Each of twelve stator teeth in a servo motor needs an insulating former for its coil, 240,000 a year, which slides on from outside before a yoke closes the slot. The tooth is 3.8 mm wide and 24 mm long, give or take 0.25 at each end, and runs from radius 16.55 to 26.1; the yoke's flat lies at 25.45, the next tooth stands at 30 degrees, and the rotor, 15.5 in radius, reaches 13.5 mm from the stack's middle. The coil is 20 turns of 0.8 mm wire, eight side by side, at up to 140 °C, and ends on two pins, 1 mm thick and 6 long, which must enter a 1.6 mm circuit board at radius 16.3, 1.5 mm to each side of the tooth's centre, its near face 18.2 mm from the stack's middle.

At 140 °C PBT is past its lasting limit, so the bobbin is moulded in PPS-GF40. The tube's wall is about 0.8 mm at its thinnest. Its bore is 4.0 mm wide at the outer end and 4.15 at the inner, which goes on first; the half-degree of draft serves as a lead-in.

Two cheeks, 0.9 mm thick, stand 6.9 mm apart. Eight wires at a pitch of 0.86 mm take 6.8. The inner cheek is only 8 mm wide, because the slots narrow toward the bore. The outer one is 10.6 mm wide and ends at radius 25.3, 0.15 mm short of the yoke.

A block on the rear of the inner cheek holds both pins 2.4 mm deep. It starts 14.2 mm from the middle, beyond the rotor's end. The pins are moulded in, so their spacing comes from the tool. A gap in the inner cheek lets the start of the wire in.

The model, in CadQuery:

```python
"""Bobbin."""

from math import radians, tan
import cadquery as cq

SHEET_T = 0.5
SHEETS = 48
STACK_L = SHEETS * SHEET_T
STACK_PLAY = 0.25  # at each end of bobbins and magnets, for the scatter of the stack's height
TOOTH_W = 3.8
BOBBIN_WALL, BOBBIN_PLAY, BOBBIN_DRAFT, CHEEK_T = 0.88, 0.1, 0.5, 0.9
CHEEKS = [(16.6, 8, STACK_L + 5.6), (24.4, 10.6, STACK_L + 11.9)]  # radius, width and length of the bobbin's two cheeks
TUBE_W = TOOTH_W + 2 * (BOBBIN_PLAY + BOBBIN_WALL)
PIN_BLOCK_X, PIN_BLOCK_Z = (15.1, 17.5), (-17.05, -14.2)  # on the rear of the inner cheek
PIN, PIN_DEPTH, PIN_X, PIN_Y = (1, 6), 2.4, 16.3, 1.5  # two terminal pins are moulded into each bobbin


def slope(angle, height):
    return height * tan(radians(angle))


def bobbin_bore():
    """The tooth's way through the bobbin, wider at the end that goes on first."""
    start, end = CHEEKS[0][0], CHEEKS[1][0] + CHEEK_T
    lean = slope(BOBBIN_DRAFT, end - start)
    return (
        cq.Workplane("YZ", origin=(start, 0, 0))
        .rect(TOOTH_W + 2 * (BOBBIN_PLAY + lean), STACK_L + 2 * (STACK_PLAY + lean))
        .workplane(offset=end - start)
        .rect(TOOTH_W + 2 * BOBBIN_PLAY, STACK_L + 2 * STACK_PLAY)
        .loft(ruled=True)
    )


def bobbin_pins():
    """A bobbin's two terminal pins, where they stand in its mould."""
    diameter, length = PIN
    return (
        cq.Workplane("XY", origin=(0, 0, PIN_BLOCK_Z[0] + PIN_DEPTH - length))
        .pushPoints([(PIN_X, -PIN_Y), (PIN_X, PIN_Y)])
        .circle(diameter / 2)
        .extrude(length)
        .edges("%CIRCLE")
        .chamfer(0.25)
    )


bobbin = cq.Workplane("XZ")
for radius, width, length in CHEEKS:
    bobbin = (
        bobbin.moveTo(radius + CHEEK_T / 2, 0)
        .rect(CHEEK_T, length)
        .extrude(width / 2, both=True, taper=BOBBIN_DRAFT)
    )

# Gap for the start of the wire, and the block that holds the pins
gap = cq.Workplane(
    "XY", origin=(CHEEKS[0][0] + CHEEK_T / 2, -TUBE_W / 2 - 2, -STACK_L / 2 - 4)
).box(2 * CHEEK_T, 2, 4, centered=(True, False, False))
bobbin = (
    bobbin.cut(gap)
    .moveTo(PIN_BLOCK_X[0], PIN_BLOCK_Z[0])
    .rect(PIN_BLOCK_X[1] - PIN_BLOCK_X[0], PIN_BLOCK_Z[1] - PIN_BLOCK_Z[0], centered=False)
    .extrude(TUBE_W / 2, both=True, taper=BOBBIN_DRAFT)
)

tube = (
    cq.Workplane("YZ", origin=(CHEEKS[0][0] + CHEEK_T / 2, 0, 0))
    .rect(TUBE_W, STACK_L + 2 * (STACK_PLAY + BOBBIN_WALL))
    .extrude(CHEEKS[1][0] - CHEEKS[0][0])
    .edges("|X")
    .fillet(BOBBIN_WALL)
)

result = bobbin.union(tube).cut(bobbin_bore()).cut(bobbin_pins())
```
